Rings in pairs keep a 40 mm square tube from wandering sideways on the rollers of a tube bender. Each slides on a 44.85 mm roller and is fixed by the user, with a hex key, wherever the tube's side needs it. The pair must open to 45 mm, and a stop on the roller lies 36.75 mm from its middle, which leaves 14.25 mm for a ring's width. Allow a side push of 750 N, a tenth of the roller's load. Roller and rings are lifted out together through a window 90 mm high. Dust and oil are present; the yearly number is 8,000, four to a machine.

A set screw would mark the roller and stop the ring from sliding, so the ring is slit and clamps all round. Its bore is 45 mm. Closing the 0.15 mm of play takes up π × 0.15 = 0.5 mm of the 1 mm slit.

An M6 cap screw crosses the slit 29 mm from the centre, near the middle of the ring's wall. Even 2 kN of tension around the ring presses on the roller with roughly 12.5 kN in all, which at a friction of 0.15 holds about 1.9 kN against the 750 N push.

The width is 14 mm: an 11 mm pocket with a flat seat takes the screw's 10 mm head and leaves 1.5 mm each side. The outside diameter of 73 mm stands 14 mm above the roller, enough to guide the tube's side, and passes the window. It is turned from C45, drilled, tapped and slit, then tumbled and blackened.

The model, in FreeCAD:

```python
"""Guide ring."""

import FreeCAD as App
import Part
from FreeCAD import Vector

CORE = {6: 5, 8: 6.8, 10: 8.5}  # tap drills
EDGE, CHAMFER = 0.5, 1  # broken edges
LOCK_M = 6
ROLLER_D = 45
RING_D = 73
RING_W = 14
RING_SLIT = 1
CLAMP_R, CLAMP_SEAT, CLAMP_SINK, CLAMP_HOLE, CLAMP_TAP, CLAMP_DRILL = 29, 7, 11, 6.6, 11, 14


def rims(shape, radius):
    return [
        e for e in shape.Edges
        if isinstance(e.Curve, Part.Circle) and abs(e.Curve.Radius - radius) < 1e-6
    ]


base = Vector(0, 0, -RING_W / 2)
ring = Part.makeCylinder(RING_D / 2, RING_W, base).cut(
    Part.makeCylinder(ROLLER_D / 2, RING_W, base)
)
ring = ring.makeChamfer(CHAMFER, rims(ring, RING_D / 2))
ring = ring.makeChamfer(EDGE, rims(ring, ROLLER_D / 2))

slit = Part.makeBox(RING_SLIT, RING_D, RING_D, Vector(-RING_SLIT / 2, 0, -RING_D / 2))

# the clamp screw crosses the slit
clamp = Vector(0, CLAMP_R, 0)
drill = Part.makeCylinder(CORE[LOCK_M] / 2, CLAMP_DRILL, clamp, Vector(-1, 0, 0))
tap = Part.makeCylinder(LOCK_M / 2, CLAMP_TAP, clamp, Vector(-1, 0, 0))
clearance = Part.makeCylinder(CLAMP_HOLE / 2, RING_D, clamp, Vector(1, 0, 0))

# round around the screw, open to the outside
r = CLAMP_SINK / 2
end = Part.Arc(
    Vector(CLAMP_SEAT, CLAMP_R, r),
    Vector(CLAMP_SEAT, CLAMP_R - r, 0),
    Vector(CLAMP_SEAT, CLAMP_R, -r),
).toShape()
sides = Part.makePolygon([
    Vector(CLAMP_SEAT, CLAMP_R, -r),
    Vector(CLAMP_SEAT, RING_D, -r),
    Vector(CLAMP_SEAT, RING_D, r),
    Vector(CLAMP_SEAT, CLAMP_R, r),
])
sink = Part.Face(Part.Wire([end] + sides.Edges)).extrude(Vector(RING_D, 0, 0))

result = ring.cut(slit).cut(drill).cut(tap).cut(clearance).cut(sink)
Part.show(result)
```
